Each upright edge of a steel cabinet door gets a full-height handle, so that it can be pulled at any height. The door is 855 mm tall and 44 mm thick at its edges.

Work from the corner between front face and edge. The edge has three holes for 4.2 mm tapping screws, 7 mm behind the face: one at mid height and one 333 mm above and below. On the hinged side, hinge leaves cover the edge from 18 mm behind the face, and the same handle has to fit there too. Beside the door, 25 mm is free.

Opening takes about 35 N against a magnetic seal, but allow for an impatient 300 N from one hand. Gloved fingers must find no sharp ends, and it is wiped with ethanol. Two per door makes 4,000 a year.

A handle with one section over 855 mm is cheapest as an extrusion. 6063-T6 extrudes cleanly, and powder coat protects it from wiping.

The section wraps the door's corner. A leg lies on the edge and takes the screws. It ends 14 mm behind the face, 4 mm short of the hinge leaves, so one part fits both edges. A strip rests on the front face, and between them a crowned wing stands up to 10 mm off the door and runs 10 mm past its edge. Fingers hook behind that overhang.

The wall is 2 mm throughout, which lets the metal flow evenly. With 300 N on an 80 mm wide hand, the 8 mm of wing beyond the leg sees 300 x 8 / (80 x 2² / 6) = 45 MPa, well below yield.

After sawing, the wing's end corners are milled to a 7 mm radius for the gloves, which ends 1 mm short of the leg, and three 4.5 mm holes are drilled in a jig. The radius rounds only the wing's outline: alone, it would leave the edges at both ends square, and they could cut a glove. So they are rounded by 0.5 mm all round before coating, to match the long edges of the wing's tip.

The part in build123d (millimetres):

```python
"""Grip."""

from build123d import *

HEIGHT = 905
CLEAR = 4.5
DOOR_Z = 50
DOOR_H = HEIGHT - DOOR_Z
GRIP_IN, GRIP_OUT, GRIP_RISE, GRIP_LEG, GRIP_WALL, GRIP_R = 49, 10, 10, 14, 2, 7
GRIP_EDGE = 0.5  # round on the sawn ends and the wing's tip
GRIP_SCREW_Y, GRIP_SCREW_Z = 7, (-333, 0, 333)
RIGHT = Rot(0, 90, 0)


def drill(places, d, depth=6):
    with Locations(*places):
        Hole(d / 2, depth)


def grip_section():
    """About the door's front right corner: a strip on the face, a crowned wing that overhangs for the fingers, a leg on the edge."""
    with BuildSketch() as s:
        with BuildLine():
            w, crest, tip = GRIP_WALL, (-29, 1 - GRIP_RISE), (GRIP_OUT, 1.5 - GRIP_RISE)
            Polyline((-27.8, crest[1] + w), (-31.8, 0), (-GRIP_IN, 0), (-GRIP_IN, -w), (-33, -w), crest)
            ThreePointArc(crest, (-10, -GRIP_RISE), tip)
            Line(tip, (tip[0], tip[1] + w))
            ThreePointArc((tip[0], tip[1] + w), (-10, w - GRIP_RISE), (-27.8, crest[1] + w))
        make_face()
        with Locations((0, 1.5 - GRIP_RISE)):
            Rectangle(w, GRIP_LEG + GRIP_RISE - 1.5, align=Align.MIN)
        fillet(s.vertices().filter_by(lambda v: v.X < -20 and v.Y < -1), 0.8)
    return s.sketch


with BuildPart() as p:
    with BuildSketch(Plane.XY.offset(-DOOR_H / 2)):
        add(grip_section())
    extrude(amount=DOOR_H)
    fillet(p.edges().filter_by(Axis.Y).group_by(Axis.X)[-1], GRIP_R)  # the wing's end corners
    # All edges of both ends, but for the seams where the corners begin; the round runs on along the wing's tip
    fillet(p.edges().filter_by(lambda e: abs(e.center().Z) > DOOR_H / 2 - 0.1 and abs(e.center().X - GRIP_OUT + GRIP_R) > 0.1), GRIP_EDGE)
    drill([Pos(0, GRIP_SCREW_Y, z) * RIGHT for z in GRIP_SCREW_Z], CLEAR)

result = p.part
```
